In each front leg of a wafer grinder's steel base, a part must pass the machine's weight between a square post above and a levelling foot below, and close the leg's top. Measured from the corner where front and side faces would meet, the post (101.6 mm tube, 4.76 mm wall) and an M30 stud that runs up into it both stand at 100/100 mm; a nut and 56 mm washer below may bear the stud alone, a bent pocket wall meets the underside 165 to 171 mm from both faces, gussets run on along both skins to 303 mm, and the skins' inner faces lie 3 mm in, with a 45° chamfer of 75 mm across the corner. The 2.6 t machine may rock on two opposite feet, which puts 12.8 kN on one; the base is welded and then painted, and 60 of these parts are needed a year.

At worst all of the foot's 12.8 kN enters through a 56 mm washer and leaves through a tube whose walls stand 46 mm from the stud, so the plate bends inside the tube. Counting only two of the tube's four walls, half the load, with the washer's share acting 14 mm out, gives 6400 x (46 - 14) / (60 x 12.7² / 6) = 127 MPa across the hole. By the same count a 9.5 mm plate would reach 225 MPa, too near the 235 MPa yield of S235, so I use 12.7 mm.

The part is a flat laser-cut plate in weldable S235, because post, pocket wall, gussets and skins are welded to it. Two edges follow the skins and run out to 303 mm, to cover the gussets' full length. The front corner is cut at 45° to clear the chamfered skin. The opposite corner is cut off too, since no post, pocket wall or gusset stands there. The 32 mm hole gives the stud 1 mm all round. The outline's edges are broken 0.2 mm.

The part in build123d (millimetres):

```python
"""Front leg cap."""

from build123d import *

WALL = 3.04
PLATE_13 = 12.7
EDGE_BREAK = 0.2  # cut edges that a hand meets; pieces too large to tumble are dressed at the bench
CHAMFER = 75
LEG = 208
FLARE = 303
FOOT_INSET = 100
CUT = Mode.SUBTRACT
ORIGIN = ((0, 0),)


def boss(d, z0, z1, at=ORIGIN, plane=Plane.XY, mode=Mode.ADD):
    with BuildSketch(plane.offset(z0)) as outline:
        with Locations(*at):
            Circle(d / 2)
    extrude(outline.sketch, z1 - z0, dir=plane.z_dir, mode=mode)


def holes(d, z0, z1, at=ORIGIN, plane=Plane.XY):
    boss(d, z0, z1, at, plane, CUT)


def prism(points, z0, z1, plane=Plane.XY, mode=Mode.ADD):
    with BuildSketch(plane.offset(z0)) as outline:
        Polygon(*points, align=None)
    extrude(outline.sketch, z1 - z0, dir=plane.z_dir, mode=mode)


def cut_edges(sheet, t):
    """Where a sheet's two sides meet its outline, windows and slots; round holes are left out."""
    meeting = {}
    for face in sheet.faces():
        for edge in face.edges():
            if not edge.is_closed and abs(edge.length - t) > 0.01:
                meeting.setdefault(edge, []).append(face.normal_at(edge @ 0.5))
    return ShapeList(edge for edge, normals in meeting.items() if normals[0].dot(normals[-1]) < 0.5)


def break_edges(edges, size):
    """A size of 0 leaves them as the laser cuts them."""
    if size:
        chamfer(edges, size)


def leg_cap(edge, *corner):
    with BuildPart() as cap:
        prism([*corner, (FLARE, WALL), (FLARE, LEG), (LEG, FLARE), (WALL, FLARE)], 0, PLATE_13)
        holes(32, 0, PLATE_13, [(FOOT_INSET, FOOT_INSET)])
        break_edges(cut_edges(cap, PLATE_13), edge)
    return cap.part


edge = EDGE_BREAK

corner = CHAMFER + 0.75 * WALL

result = leg_cap(edge, (WALL, corner), (corner, WALL))
```
